A toothed belt, 50 mm wide, runs on a pulley with a 52 mm face and must not wander off. One of these rings stands on each side of the pulley and turns with it. Datum: the pulley's side face.

- Hub through the ring: 55.02 mm diameter.
- Pulley over its teeth: 87.3 mm. The belt's back runs at a radius of 45.65 mm.
- A ball bearing is pressed onto the hub after the ring. Its inner ring, 67 mm outside, stops 1.5 mm from the datum. The outer ring and seals stand still and must not be touched.
- The housing around it has a radius of 48 mm. Toward the track it is open, and there the flat face of a fixed connecting plate stands 47 mm from the pulley's axis.
- Light side force from the belt, in dry dust.
- Needed: 480 a year.

Only 1.5 mm lies between pulley and bearing, and the ring has to use it twice. A boss of 66 mm diameter fills the full 1.5 mm, so the bearing's inner ring clamps it to the pulley without screws. Outside the boss the ring is 1 mm thick, which leaves 0.5 mm to the standing outer ring.

The outside diameter is 92 mm. That reaches 0.35 mm past the belt's back and stays 2 mm clear of the housing and 1 mm clear of the connecting plate. Beyond the pulley's teeth, the belt side slopes back by 0.4 mm, so the belt's edge meets no sharp corner.

The bore is 55.05 mm, an easy slide over the hub, with a lead-in. The ring is turned from 6061-T6 tube in one holding, belt side first, which saves boring out a solid bar. Tumbling takes off the burrs and anodising hardens the face that the belt rubs.

CAD program (build123d, mm):

```python
"""Pulley flange. z = 0 lies on the pulley's side; the bearing's inner ring stops on the boss and holds it there."""

from build123d import *

LEAD_IN = 0.5
PULLEY_D = 87.3
PULLEY_FACE = 52
FLANGE_D, FLANGE_T, FLANGE_FLARE, FLANGE_PLAY = 92, 1, 0.4, 0.05  # a flange on each side tracks the belt
HUB_D = 55
SHOULDER_D = 66
BEARING_X = 27.5


def turned(profile):
    """A solid of revolution about z from corners (radius, z)."""
    with BuildPart() as part:
        with BuildSketch(Plane.XZ):
            Polygon(*profile, align=None)
        revolve(axis=Axis.Z)
    return part.part


bore, boss = (HUB_D + FLANGE_PLAY) / 2, BEARING_X - PULLEY_FACE / 2
with BuildPart() as flange:
    add(turned([(bore, LEAD_IN), (bore + LEAD_IN, 0), (PULLEY_D / 2, 0), (FLANGE_D / 2, FLANGE_FLARE), (FLANGE_D / 2, FLANGE_T),
                (SHOULDER_D / 2, FLANGE_T), (SHOULDER_D / 2, boss), (bore, boss)]))

result = flange.part
```
